Design the intermediate gear of a three-stage spur gearbox, which turns a switch's main shaft.

Datum: the case's boss, z = 0, on the gear's own axis.

- Input: a 12-tooth pinion, module 1, 20°, shift +0.3, teeth from z 7.7 to 17.2, centre distance 33.8 mm. Ratio 55:12.
- Output: an unshifted 46-tooth wheel, module 1.5, from z 0.7 to 9.7, centre distance 43.95 mm. Ratio 46:12.
- The output wheel's hub, 29 mm in diameter, stands beside the input stage. The first gear's 44.8 mm wheel turns up to z 7.7, on the input pinion's axis.
- It runs on a fixed 4 mm pin, on two wrapped bushes 5.5 mm outside and 8 mm long.
- The lid is at z = 17.4.
- An overload ring limits its torque to 4.6 N m, at about 107 rpm.
- Grease for life; 12,000 a year.

Wheel and pinion are one piece of sintered steel, so no joint has to carry the 4.6 N m between them. The press forms both sets of teeth with a single step along the axis; the gear is then hardened and its bore ground for the bushes.

The pinion carries the most: 4.6 / 0.009 = 510 N at a tooth. Over the 9 mm of the mating wheel, with a form factor of 0.3, that is 510 / (9 x 1.5 x 0.3) = 126 MPa. Twelve teeth would be undercut without a shift of about 0.3 modules, which the centre distance gives.

The pinion is 10.2 mm long, the wheel 6.8 mm. Together they are 17 mm, which leaves 0.2 mm at each end. The 55-tooth wheel is 57 mm over its tips and passes the output hub with about 0.95 mm to spare. Between the 5.5 mm bore and the pinion's root are 4.75 mm of steel.

The part in build123d (millimetres):

```python
"""Second gear. Its pinion's end face is z = 0 here; in the case it stands 0.2 mm off the boss."""

from math import acos, cos, degrees, pi, radians, sin, tan
from build123d import *

CUT = Mode.SUBTRACT
SIDES = (1, -1)


def polar(radius, angle, about=(0, 0)):
    return about[0] + radius * cos(radians(angle)), about[1] + radius * sin(radians(angle))


STAGES = ((0.8, 12, 54), (1, 12, 55), (1.5, 12, 46))  # module, pinion, wheel
SHIFT, PRESSURE_ANGLE = 0.3, 20  # only the pinions are shifted
AXLE_D = 4
GEAR_BUSH = (5.5, AXLE_D + 0.04, 8)
GEAR_BOSS = 175.6
GEAR_RIM = 193
GEAR_BACK, GEAR_STEP, GEAR_FRONT = GEAR_BOSS + 0.2, 186, GEAR_RIM - 0.2


def circles(z, diameter, *centres):
    with BuildSketch(Plane.XY.offset(z), mode=Mode.PRIVATE) as sketch:
        with Locations(*(centres or [(0, 0)])):
            Circle(diameter / 2)
    return sketch.sketch


def teeth(z, module, count, shift):
    """A spur gear's involute outline, with a tooth on +x, round roots and 0.15 modules of backlash in a pair."""
    pitch, pressure = module * count / 2, radians(PRESSURE_ANGLE)
    tip, working, root = (pitch + module * (shift + height) for height in (1, -1, -1.3))
    base, step = pitch * cos(pressure), 360 / count
    foot = max(base, working)

    def flank(r, side, centre):
        roll = acos(min(base / r, 1))
        half = (pi / 2 + 2 * shift * tan(pressure) - 0.075) / count + tan(pressure) - pressure - tan(roll) + roll
        return polar(r, centre + side * degrees(half))

    with BuildSketch(Plane.XY.offset(z), mode=Mode.PRIVATE) as sketch:
        with BuildLine(mode=Mode.PRIVATE) as tooth:
            for side in SIDES:
                ThreePointArc(*(flank(r, side, 0) for r in (foot, (foot + tip) / 2, tip)))
                if foot > working:
                    Line(flank(working, side, 0), flank(foot, side, 0))
            ThreePointArc(flank(tip, -1, 0), (tip, 0), flank(tip, 1, 0))
            ThreePointArc(flank(working, 1, 0), polar(root, step / 2), flank(working, -1, step))
        make_face([edge.rotate(Axis.Z, k * step) for k in range(count) for edge in tooth.edges()])
    return sketch.sketch


def pinion_teeth(z, stage):
    return teeth(z, STAGES[stage][0], STAGES[stage][1], SHIFT)


def wheel_teeth(z, stage):
    return teeth(z, STAGES[stage][0], STAGES[stage][2], 0)


with BuildPart() as gear:
    extrude(pinion_teeth(0, 2), GEAR_STEP - GEAR_BACK)
    extrude(wheel_teeth(GEAR_STEP - GEAR_BACK, 1), GEAR_FRONT - GEAR_STEP)
    extrude(circles(0, GEAR_BUSH[0]), GEAR_FRONT - GEAR_BACK, mode=CUT)

result = gear.part
```
